The customer wants a plate on the front of the robot's base, large enough to carry a name that is read from across a lobby. It gets wiped daily and now and then meets a shoe.

The surface is a white moulded shell. Measured square to it at the plate's middle, 151 mm above the floor, it is convex from side to side with a radius of 608.9 mm. It is straight from top to bottom and leans back 5.5 degrees. The even part of this front is 225 mm wide, and 74 mm of height are free around the middle. The shell must not be pierced, because electronics lie behind it. No edge may stand off the surface. 1,000 a year.

Wiping and shoes rule out a printed label; stainless steel 304 needs no coating. The plate is 204 x 62 mm, inside the even part of the front.

Laid on flat, its ends would stand 102² / (2 x 609) = 8.5 mm off the shell. It is therefore laser cut and rolled to an inside radius of 609 mm, the shell's radius plus 0.1 for an adhesive film. At 0.5 mm it shows little edge. Bent to 609 mm, though, its faces strain by only 0.25 / 609 = 0.04%, and 304 yields beyond 0.1%, so it would spring back flat. The rolls are therefore set much tighter, to a radius of about 120 mm, and adjusted on each batch of sheet until the plate springs back to 609.

As the shell leans, its true form is a cone, and the radius changes by about 3 mm from the plate's middle to its top or bottom. At the ends that makes only 0.04 mm, which the film takes up, so a plain cylinder is enough. The film also spares the shell any holes.

With the film, the plate's front stands 0.6 mm proud of the shell, where square corners could catch a cloth or cut a finger. The four corners therefore have a radius of 3 mm, and all edges are deburred after cutting, while the plate is still flat.

The model, in FreeCAD:

```python
"""Name plate. The origin is the middle of its back, not the floor; z runs up along the plate, and its front faces -Y."""

import math
import FreeCAD as App
import Part
from FreeCAD import Vector

BASE_CROWN = 620
STEP_Z = 58
STEP = 5
BASE_LEAN = 5.5
PLATE_W, PLATE_H, PLATE_T, PLATE_Z = 204, 62, 0.5, 151  # name plate
PLATE_CORNER = 3  # square corners could catch a cloth or cut a finger


def tan(degrees):
    return math.tan(math.radians(degrees))


def base_inset(z):
    return STEP + (z - STEP_Z) * tan(BASE_LEAN)


PLATE_R = (BASE_CROWN - base_inset(PLATE_Z)) / math.cos(math.radians(BASE_LEAN)) + 0.1  # on adhesive film

spread = PLATE_W / 2 / PLATE_R  # radians


def arc_points(radius):
    return [
        Vector(radius * math.sin(a), PLATE_R - radius * math.cos(a), -PLATE_H / 2)
        for a in (-spread, 0, spread)
    ]


inner, outer = (arc_points(PLATE_R + t) for t in (0, PLATE_T))
profile = Part.Wire([
    Part.Arc(*inner).toShape(),
    Part.LineSegment(inner[2], outer[2]).toShape(),
    Part.Arc(*reversed(outer)).toShape(),
    Part.LineSegment(outer[0], inner[0]).toShape(),
])
plate = Part.Face(profile).extrude(Vector(0, 0, PLATE_H))

corners = [e for e in plate.Edges if e.Length < 2 * PLATE_T]
plate = plate.makeFillet(PLATE_CORNER, corners)  # the four shortest edges run through the sheet; all edges are deburred before rolling

result = plate
Part.show(result)
```
